A show robot's 1 kg head needs a firm post on the shoulder beam, which is 15 mm thick, ends 9 mm in front of the post's axis and offers an M6 clearance hole on the post's axis and a 3 mm dowel 9.5 mm to the left of it, standing 6 mm proud. The head slips over the post with a socket of 26.3 mm bore that closes 137 mm above the beam, and is held by two M4 screws from behind, 105 and 125 mm up. Staff may push the crown, 309 mm above the beam, with 50 N; three posts are made a year.

The push gives 50 N × 309 mm = 15.5 N m at the foot. A solid 26 mm bar has a section modulus of 1,726 mm³, so it sees only 9 MPa. Strength doesn't call for 7075; 6061 bright bar is cheaper and already has the right diameter, so little more than the ends needs turning.

The post is 137 mm long and ends against the socket's roof, which carries the head's weight. One M6 thread, 12 mm deep, holds the foot. The post overhangs the beam's front edge by 4 mm, so a push from behind pries over only 9 mm and pulls that screw with 1.7 kN, which an M6 bears easily. A single screw would let the head turn, so a 3.1 mm hole, 7 deep, takes the dowel. Two M4 threads, 10 deep, enter from behind. The top has a 1 mm chamfer to guide the head on.

CAD program (build123d, mm):

```python
"""Neck post."""

from build123d import *

Y = Vector(0, 1, 0)
Z = Vector(0, 0, 1)
LOW = (Align.CENTER, Align.CENTER, Align.MIN)
PITCH = {2: 0.4, 2.5: 0.45, 3: 0.5, 4: 0.7, 5: 0.8, 6: 1, 8: 1.25, 10: 1.5, 12: 1.75}  # ISO metric coarse
LEAD_IN = 0.5
POST_TOP = 1660
BEAM_T = 15
NECK_POST_D = 26
NECK_POST_TOP = 1812
NECK_DOWEL = 9.5
NECK_SCREWS = (1780, 1800)


def chamfered(corners):
    """The corners (r, z) of a turned section; one with a third number is chamfered by so much."""
    out = []
    for before, (r, z, *chamfer_size), after in zip(corners[-1:] + corners[:-1], corners, corners[1:] + corners[:1]):
        for other in (before, after) if chamfer_size else ():
            way = (Vector(*other[:2]) - Vector(r, z)).normalized() * chamfer_size[0]
            out.append((r + way.X, z + way.Y))
        if not chamfer_size:
            out.append((r, z))
    return out


def half_section(corners):
    return Plane.XZ * Face(Wire.make_polygon(chamfered(corners)))


def drilled(at, along, d, depth):
    return dict(at=tuple(at), along=tuple(along), d=d, depth=depth)


def tapped(at, along, size, depth):
    return dict(drilled(at, along, round(size - PITCH[size], 2), depth + 3 * PITCH[size]), tap=size, tap_depth=depth)


def cut_holes(holes):
    """Cuts the holes in the part that is being built."""
    for hole in holes:
        with Locations(Plane(hole["at"], z_dir=hole["along"])):
            d = hole.get("ream", hole["d"])
            Cylinder(d / 2, hole["depth"], align=LOW, mode=Mode.SUBTRACT)
            if "tap" in hole:
                Cylinder(hole["tap"] / 2, hole["tap_depth"], align=LOW, mode=Mode.SUBTRACT)
            if "countersink" in hole:
                with Locations(*[Pos(), Pos(0, 0, hole["depth"]) * Rot(180, 0, 0)][:1 + hole.get("through", 0)]):
                    Cone(hole["countersink"] / 2, d / 2, (hole["countersink"] - d) / 2, align=LOW, mode=Mode.SUBTRACT)


NECK_POST_L = NECK_POST_TOP - POST_TOP - BEAM_T
NECK_POST_HOLES = [tapped((0, NECK_POST_D / 2, z - POST_TOP - BEAM_T), -Y, 4, 10) for z in NECK_SCREWS]
NECK_POST_HOLES += [tapped((0, 0, 0), Z, 6, 12), drilled((NECK_DOWEL, 0, 0), Z, 3.1, 7)]


def neck_post_section():
    return [(0, 0), (NECK_POST_D / 2, 0, LEAD_IN), (NECK_POST_D / 2, NECK_POST_L, 1), (0, NECK_POST_L)]


with BuildPart() as post:
    revolve(half_section(neck_post_section()), Axis.Z)
    cut_holes(NECK_POST_HOLES)

result = post.part
```
